- Carries one long side of a noodle machine's cabinet on its wheeled stand. 800 a year, two per machine.
- Datum: the rail's middle, at its outer face and at the seat under the cabinet.
- Corner posts lie against the outer face. Each takes one M8 bolt, 208 mm from the middle and 20 below the seat.
- The cabinet's floor rests on the seat, held by M8 bolts from below, 150 each way from the middle and 22 inward.
- The stand's cross rails limit the room: their faces are 226 from the middle, and their own seats begin 45 inward.
- Load: half of a 65 kg loaded machine, 320 N, through the two cabinet bolts.
- Wet kitchen floor, daily wiping; hands meet the edges.

The rail needs an upright face for the posts and a level one for the cabinet, so it is an angle. I fold it from 2 mm brushed 304, which needs no paint on a wet floor. Laser and press brake put all four holes and the bend into one cheap blank.

Both legs are 40 mm wide. That leaves 5 mm to the cross rails' seats. The length is 450 mm, so each end stops 1 mm short of the cross rail's face.

Each cabinet bolt brings 160 N at 58 mm from the post's bolt: 9.3 N m. At the bolt's hole the angle's section modulus is about 810 mm³, so the stress is near 11 MPa. Stiffness and handling set the sheet, not strength.

All holes are 9 mm, which gives the M8 bolts room to square up the stand. The cut edges are broken by 0.2 mm for the hands that wipe them.

The model, in CadQuery:

```python
"""Top rail, drawn upside down: the seat under the cabinet is the face on z = 0, and the upright leg, which hangs below it in the stand, points up. y runs inward from the outer face."""

import cadquery as cq

SHEET = 2
SIDES = (-1, 1)  # towards the rail's two ends
CLEAR = {3: 3.4, 4: 4.5, 5: 5.5, 6: 6.6, 8: 9, 10: 11}
DEBURR = 0.2
STAND_L = 460
STAND_W = 392
ANGLE, ANGLE_BOLT_IN, ANGLE_END_GAP = 40, 22, 5
LEG_Y = 172
CABINET_BOLT_X = 150


def angle_section():
    bend = 2 * SHEET  # outer radius; the inner one is SHEET
    return (
        cq.Workplane("YZ")
        .moveTo(0, ANGLE)
        .lineTo(0, bend)
        .tangentArcPoint((bend, 0), relative=False)
        .lineTo(ANGLE, 0)
        .lineTo(ANGLE, SHEET)
        .lineTo(bend, SHEET)
        .tangentArcPoint((SHEET, bend), relative=False)
        .lineTo(SHEET, ANGLE)
        .close()
    )


def stand_rail(length):
    """An angle along x: its upright leg at y = 0, its flange on z = 0."""
    rail = angle_section().extrude(length / 2 - ANGLE_END_GAP, both=True)
    holes = (
        cq.Workplane("XZ")
        .pushPoints([(s * (length / 2 - ANGLE_BOLT_IN), ANGLE / 2) for s in SIDES])
        .circle(CLEAR[8] / 2)
        .extrude(-SHEET)
    )
    return rail.cut(holes)


RAIL_HOLES = [(s * CABINET_BOLT_X, STAND_W / 2 - SHEET - LEG_Y) for s in SIDES]

part = stand_rail(STAND_L).cut(
    cq.Workplane("XY").pushPoints(RAIL_HOLES).circle(CLEAR[8] / 2).extrude(SHEET)
)

# Break the cut edges on both sides of the sheet; those across its thickness stay square.
result = (
    part.faces("<X or >X or >Y or >Z")
    .edges()
    .filter(lambda e: e.Length() > 1.5 * SHEET)
    .chamfer(DEBURR)
)
```
